- Job: holds a model airplane's landing gear strut, is swung 90° by a sliding pin, and stays locked at both ends without power.
- Datum: pivot axis and mid-plane, leg folded, strut along +x, y into the wing.
- Pivot: brass hub, 6 mm diameter, 11.7 mm long, with a 3.1 mm cross hole for the 3 mm strut.
- Pin: 3 mm round with flats 2.4 mm apart, parallel to the pivot. It slides along y 8 between x −9.7 and +9.7; the swing takes the middle 16 mm.
- Nut round the pin: 4.6 mm wide. Its M3 screw runs along y 9.
- Room: side walls 12 mm apart; a circuit board at y 13.4.
- Stops 0.7° past each end: folded, a face at y 0.5 from x −6.2 outward; down, the edge of a notch's end at x −5, y −6.3, with a nick 5.2 mm wide and 0.3 mm deep at mid-plane to clear the trunnion's seam.
- Load: 15 N across the strut, 80 mm from the pivot.
- Greased, dusty, damp. Yearly need: 60,000.

The strut's 1.2 N·m comes back to the pin as 122 N at 9.85 mm from the pivot. PA6-GF30 can take that, so the trunnion is injection moulded round the hub.

- Two cheeks straddle nut and screw, with a groove 5 mm wide between them. One slide forms the groove, another the strut's bore.
- The fork's slot is 3.25 mm wide, at 135° to the strut. Its mouth opens into two latch faces 6.75 mm from the pivot, 0.05 mm clear of the pin's flat. The fork has no draft, so the pin bears across each cheek.
- Pressure on a latch is 122 N / (2 × 3.15 × 1.3 mm) = 15 MPa. The horn stays solid beside the slot, where bending reaches about 46 MPa.
- The rim's radius of 12.8 mm leaves 0.6 mm to the board.
- Elsewhere the cheeks are pocketed, with a 1.2 mm rim and a 1 mm rib left standing, for even walls.

The part in FreeCAD (millimetres):

```python
"""Trunnion."""

import math
import FreeCAD as App
import Part
from FreeCAD import Vector

DRAFT = 1
LEAN = math.tan(math.radians(DRAFT))
LEAD_IN = 0.3
PLATE_T = 2.5
NOTCH_X = 14
NICK_W = 5.2
PIVOT_X, PIVOT_Y = 19, 8.8
OVERSWING = 0.7  # each hard stop lies this far past the swing's end, so that the pin runs onto its latch freely
TRUNNION_W, BLOCK_L = 11.5, 13
HEEL_R = PIVOT_X - NOTCH_X + NICK_W / 2 * LEAN - (PIVOT_Y - PLATE_T) * math.tan(math.radians(OVERSWING))  # with the leg down, the block's drafted back meets the notch's end on both sides of the nick
RIM_R = 12.8  # the cheeks pass 0.6 under the board
BORE_D = 3.1
GROOVE_W, GROOVE_R, GROOVE_STEP = 5, 4.7, 0.8
BEAD_W, BEAD_H = 0.24, 0.1  # the seam round the strut block
GATE_Y, GATE_D, GATE_H = -3.9, 1.5, 0.2  # the stub of the gate beside the strut bore
HORN_BACK, HORN_R = 0.5, 2.5
RIB, CHEEK_FLOOR, BLOCK_FLOOR, HUB_BOSS_R = 1.2, 3.7, 2.6, 4.4
RIB_ANGLE, FORK_ANGLE = 68, 135  # of the cheek's rib and of the fork's slot, from the strut
HUB_D = 6
HUB_W = 11.7
ARM = 8
PIN_D = 3
PIN_FLATS = 2.4
SLOT_W = PIN_D + 0.25
SLOT_ROOT = ARM - 0.2
LIP_R = 0.3
LATCH_PLAY = 0.05
LATCH = ARM - PIN_FLATS / 2 - LATCH_PLAY  # each latch face lies this far from the pivot, and is flat from 9.2 to 10.9 along the track


def polar(angle):
    """The unit vector at an angle from the strut."""
    return Vector(math.cos(math.radians(angle)), math.sin(math.radians(angle)), 0)


def outline(arcs, grow, z):
    """The closed wire along arcs (centre, radius), counterclockwise and joined by tangents; hollow arcs have a negative radius."""
    following = arcs[1:] + arcs[:1]
    normals = []  # the outward normal where each arc passes into the next
    for (centre, radius), (next_centre, next_radius) in zip(arcs, following):
        along = next_centre - centre
        ahead = (radius - next_radius) / along.Length
        along.normalize()
        square = 1 - ahead ** 2
        aside = math.sqrt(square) if square > 1e-9 else 0  # 0 where the arcs touch
        normals.append(along * ahead + Vector(along.y, -along.x, 0) * aside)
    edges = []
    for i, (centre, radius) in enumerate(arcs):
        before, after = normals[i - 1], normals[i]
        middle = (before + after).normalize()
        r = radius + grow
        end = centre + after * r
        edges.append(Part.Arc(centre + before * r, centre + middle * r, end).toShape())
        next_centre, next_radius = following[i]
        start = next_centre + after * (next_radius + grow)
        if (start - end).Length > 1e-6:
            edges.append(Part.LineSegment(end, start).toShape())
    wire = Part.Wire(edges)
    wire.translate(Vector(0, 0, z))
    return wire


def tapered(arcs, z_wide, z_narrow):
    """The drafted solid between two heights, with the full outline at z_wide."""
    inset = abs(z_wide - z_narrow) * LEAN
    return Part.makeLoft([outline(arcs, 0, z_wide), outline(arcs, -inset, z_narrow)], True, True)


def trunnion_plan():
    """The trunnion's outline about the pivot, folded: strut block, sector and horn."""
    crest = BLOCK_L - RIM_R
    corner_r, heel_r = 0.4, 0.5
    swing = App.Rotation(Vector(0, 0, 1), -OVERSWING)
    horn_y, heel_y = HORN_BACK + HORN_R, HORN_BACK - heel_r
    horn = swing.multVec(Vector(-math.sqrt((RIM_R - HORN_R) ** 2 - horn_y ** 2), horn_y, 0))
    heel = swing.multVec(Vector(-math.sqrt((HEEL_R + heel_r) ** 2 - heel_y ** 2), heel_y, 0))
    return [
        (Vector(BLOCK_L - corner_r, -HEEL_R + corner_r, 0), corner_r),
        (Vector(crest, 0, 0), RIM_R),
        (Vector(0, 0, 0), RIM_R),
        (horn, HORN_R),
        (heel, -heel_r),
        (Vector(0, 0, 0), HEEL_R),
    ]


def fork():
    """The slot for the nut's pin, and the latch face on either side of its mouth"""
    side = TRUNNION_W / 2
    lip = LATCH + SLOT_W / math.sqrt(2)
    slot = polar(FORK_ANGLE)
    root, across = slot * SLOT_ROOT, polar(FORK_ANGLE - 90) * (SLOT_W / 2)
    mouth = Part.makePolygon([
        root - across, Vector(-lip, LATCH, 0), Vector(-RIM_R, LATCH, 0), Vector(-RIM_R, RIM_R, 0),
        Vector(-LATCH, RIM_R, 0), Vector(-LATCH, lip, 0), root + across,
    ])
    end = Part.Arc(root + across, root - slot * (SLOT_W / 2), root - across).toShape()
    gap = Part.Face(Part.Wire(mouth.Edges + [end])).extrude(Vector(0, 0, side))
    corners = [Vector(-LATCH, lip, side / 2), Vector(-lip, LATCH, side / 2)]
    lips = [e for e in gap.Edges if any((e.CenterOfMass - c).Length < 0.01 for c in corners)]
    return gap.makeFillet(LIP_R, lips)


def cheek_pockets():
    """The outlines of the two pockets in a cheek, on either side of its rib."""
    r = 0.4
    pivot = Vector(0, 0, 0)
    rim, hub = RIM_R - RIB, GROOVE_R + RIB / 2
    low = HEEL_R + 0.2 + r
    # Along the rib
    rib = polar(RIB_ANGLE)
    rib_w = (RIB - 0.2) / 2 + r
    aside = polar(RIB_ANGLE + 90) * rib_w
    reach = math.sqrt((rim - r) ** 2 - rib_w ** 2)
    (left_low, left_top), (right_low, right_top) = [
        (s + rib * ((low - s.y) / rib.y), s + rib * reach) for s in (aside, aside * -1)]
    # Round the fork
    fork_r = (SLOT_W + 3 * RIB) / 2
    root = polar(FORK_ANGLE) * SLOT_ROOT
    fork_low = Vector(root.x + math.sqrt((fork_r + r) ** 2 - (low - root.y) ** 2), low, 0)
    fork_top = polar(FORK_ANGLE) * math.sqrt((rim - r) ** 2 - (fork_r + r) ** 2) + polar(FORK_ANGLE - 90) * (fork_r + r)
    hub_x = math.sqrt((hub + r) ** 2 - low ** 2)
    left = [
        (fork_low, r),
        (Vector(-hub_x, low, 0), r),
        (pivot, -hub),
        (Vector(hub_x, low, 0), r),
        (left_low, r),
        (left_top, r),
        (pivot, rim),
        (fork_top, r),
        (root, -fork_r),
    ]
    right = [
        (right_low, r),
        (Vector(math.sqrt((rim - r) ** 2 - low ** 2), low, 0), r),
        (pivot, rim),
        (right_top, r),
    ]
    return left, right


def block_pocket():
    """The outline of the pocket over the strut bore, between hub and block end."""
    r = 0.5
    x, y = BLOCK_L - RIB - 0.5 - r, HEEL_R - RIB - r
    hub_x = math.sqrt((HUB_BOSS_R + r) ** 2 - y ** 2)
    return [
        (Vector(hub_x, -y, 0), r),
        (Vector(x, -y, 0), r),
        (Vector(x, y, 0), r),
        (Vector(hub_x, y, 0), r),
        (Vector(0, 0, 0), -HUB_BOSS_R),
    ]


def trunnion_blank():
    """The trunnion as the two mould halves shape it: drafted from its middle, and ribbed on both sides."""
    side = TRUNNION_W / 2
    half = tapered(trunnion_plan(), 0, side)
    # The fork has no draft, so that the pin bears across each cheek
    half = half.cut(fork())
    # Pockets in the cheek, between rim, hub and ribs; the horn stays solid under its latch face
    for pocket in cheek_pockets():
        half = half.cut(tapered(pocket, side, CHEEK_FLOOR))
    # Pocket over the strut bore
    half = half.cut(tapered(block_pocket(), side, BLOCK_FLOOR))
    blank = half.fuse(half.mirror(Vector(0, 0, 0), Vector(0, 0, 1))).removeSplitter()
    # Seam along the block's back and over its face, and the stub of the gate
    seam = Part.Face(outline(trunnion_plan(), BEAD_H, -BEAD_W / 2)).extrude(Vector(0, 0, BEAD_W))
    seam = seam.common(Part.makeBox(2 * BLOCK_L, 2 * BLOCK_L, BEAD_W, Vector(0, GROOVE_R - 2 * BLOCK_L, -BEAD_W / 2)))
    gate = Part.makeCylinder(GATE_D / 2, 2 * GATE_H, Vector(BLOCK_L - GATE_H, GATE_Y, 0), Vector(1, 0, 0))
    return blank.fuse(seam).fuse(gate).removeSplitter()


def groove():
    """The room for screw and nut between the cheeks; it widens toward the fork."""
    reach, flare = RIM_R + 2, math.tan(math.radians(DRAFT * 0.6))
    step = Vector(-GROOVE_STEP, -math.sqrt(GROOVE_R ** 2 - GROOVE_STEP ** 2), 0)
    top = Vector(0, GROOVE_R, 0)
    sides = Part.makePolygon([
        step, Vector(-GROOVE_STEP, -HEEL_R - 1, 0), Vector(-reach, -HEEL_R - 1.5, 0), Vector(-reach, reach, 0),
        Vector(reach, reach - 1, 0), Vector(reach, GROOVE_R + reach * LEAN, 0), top,
    ])
    hub = Part.Arc(top, Vector(-GROOVE_R, 0, 0), step).toShape()
    gap = Part.Face(Part.Wire(sides.Edges + [hub])).extrude(Vector(0, 0, 2 * GROOVE_W))
    gap.translate(Vector(0, 0, -GROOVE_W))
    corners = [Vector(x, -2 * reach, side * (GROOVE_W / 2 - x * flare))
               for x, side in ((-reach - 1, -1), (reach + 1, -1), (reach + 1, 1), (-reach - 1, 1))]
    wedge = Part.Face(Part.makePolygon(corners + corners[:1])).extrude(Vector(0, 4 * reach, 0))
    return gap.common(wedge)


def strut_bore(hub_d=BORE_D):
    """The blind bore for the strut, with a lead-in; it passes through the hub with hub_d, and ends in a cone behind it."""
    hub, nose = HUB_D / 2, 0.7
    points = [Vector(x, y, 0) for x, y in (
        (-hub - nose, 0), (BLOCK_L + 1, 0), (BLOCK_L + 1, BORE_D / 2 + LEAD_IN), (BLOCK_L, BORE_D / 2 + LEAD_IN),
        (BLOCK_L - LEAD_IN, BORE_D / 2 + 0.09), (hub, hub_d / 2), (-hub, hub_d / 2), (-hub - nose, hub_d / 2 - nose))]
    profile = Part.Face(Part.makePolygon(points + points[:1]))
    return profile.revolve(Vector(0, 0, 0), Vector(1, 0, 0), 360)


trunnion = trunnion_blank()
trunnion = trunnion.cut(groove())
trunnion = trunnion.cut(strut_bore())
trunnion = trunnion.cut(Part.makeCylinder(HUB_D / 2, HUB_W, Vector(0, 0, -HUB_W / 2)))

result = trunnion.removeSplitter()
Part.show(result)
```
